On a label applicator, a row of air jets has to lift each label off the peel edge and onto a vacuum pad above.

Distances are from the front face of the plate that carries the part.
- It stands square to the plate in a 10.1 mm hole. The plate is 8 mm thick, and an M3 set screw reaches the hole from below at mid-thickness.
- The pad's air holes lie in nine columns, from 16 to 116 mm out, 12.5 mm apart. Each should have its jet.
- The pad's lower edge can come within 6 mm of the hole's axis.
- A fitter turns the part to aim the jets, and it must not slide out while he does.
- Air comes from behind, up to 6 bar, through an M5 fitting.
- 200 a year, in humid halls.

Aiming by turning calls for a round part. I use thick-walled brass tube, 10 mm outside and 4 mm inside, which drills cleanly and doesn't rust. Its 5 mm radius stays 1 mm clear of the pad.

Nine 1 mm jets, drilled in a jig, match the pad's columns. Together they have 7.1 mm² against 12.6 mm² in the bore, so the far jets are not starved by the tube.

The tube passes the plate at full diameter. A groove 9 mm in diameter and 3.15 mm wide lies at the plate's mid-thickness; the set screw sits in it, so the tube can turn but not slide out, and any burr stays below the surface. The rear end stands 13 mm behind the front face and is tapped M5. The front end, at 151 mm, is tapped M6 for a plug, so the bore can be cleaned.

The model, in FreeCAD:

```python
"""Blow tube. Origin on the plate's face; the jets look along +y. It passes the plate at its full size, and the aim screw bears in its groove."""

import FreeCAD as App
import Part
from FreeCAD import Vector

PITCH = {3: 0.5, 4: 0.7, 5: 0.8, 6: 1.0}
PORT_M = 5
RUN_OUT = 3  # pitches of tap drill under a blind thread
SMALL_LEAD = 0.3
PLATE_T = 8
BLOW_D, BLOW_L, BLOW_TIP, BLOW_TIP_L = 10, 151, 1, 2
BLOW_BORE = 4
BLOW_ROOT_L = 13
BLOW_GROOVE_D = 9
BLOW_GROOVE_W = 3.15
PLUG_M = 6
PLUG_THREAD = 8
BLOW_PORT_THREAD = 6
JET_D = 1
JET_FIRST = 16
JET_PITCH = 12.5
JETS = 9
JET_ZS = [JET_FIRST + k * JET_PITCH for k in range(JETS)]
TO_TOP = Vector(0, 0, 1)
TO_FLOOR = Vector(0, 0, -1)
TO_REAR = Vector(0, 1, 0)


def hole(d, depth, point, turn):
    """Drill at the point, into a face that looks the way of turn."""
    return Part.makeCylinder(d / 2, depth, point, turn * -1)


def tap_drill(m):
    return round(m - PITCH[m], 2)


def drill_depth(m, thread):
    return thread + RUN_OUT * PITCH[m]


def tapped(m, thread, point, turn):
    return [hole(m, thread, point, turn),
            hole(tap_drill(m), drill_depth(m, thread), point, turn)]


r = BLOW_D / 2
groove_r = BLOW_GROOVE_D / 2
groove_low = -PLATE_T / 2 - BLOW_GROOVE_W / 2
groove_high = -PLATE_T / 2 + BLOW_GROOVE_W / 2
profile = [
    (BLOW_BORE / 2, -BLOW_ROOT_L),
    (r - SMALL_LEAD, -BLOW_ROOT_L),
    (r, SMALL_LEAD - BLOW_ROOT_L),
    (r, groove_low),
    (groove_r, groove_low),
    (groove_r, groove_high),
    (r, groove_high),
    (r, BLOW_L - BLOW_TIP_L),
    (r - BLOW_TIP, BLOW_L),
    (BLOW_BORE / 2, BLOW_L),
]
points = [Vector(x, 0, z) for x, z in profile]
face = Part.Face(Part.makePolygon(points + points[:1]))
tube = face.revolve(Vector(0, 0, 0), Vector(0, 0, 1), 360)

for tool in tapped(PORT_M, BLOW_PORT_THREAD, Vector(0, 0, -BLOW_ROOT_L), TO_FLOOR):
    tube = tube.cut(tool)
for tool in tapped(PLUG_M, PLUG_THREAD, Vector(0, 0, BLOW_L), TO_TOP):
    tube = tube.cut(tool)
tube = tube.cut([hole(JET_D, r, Vector(0, r, z), TO_REAR) for z in JET_ZS])

result = tube
Part.show(result)
```
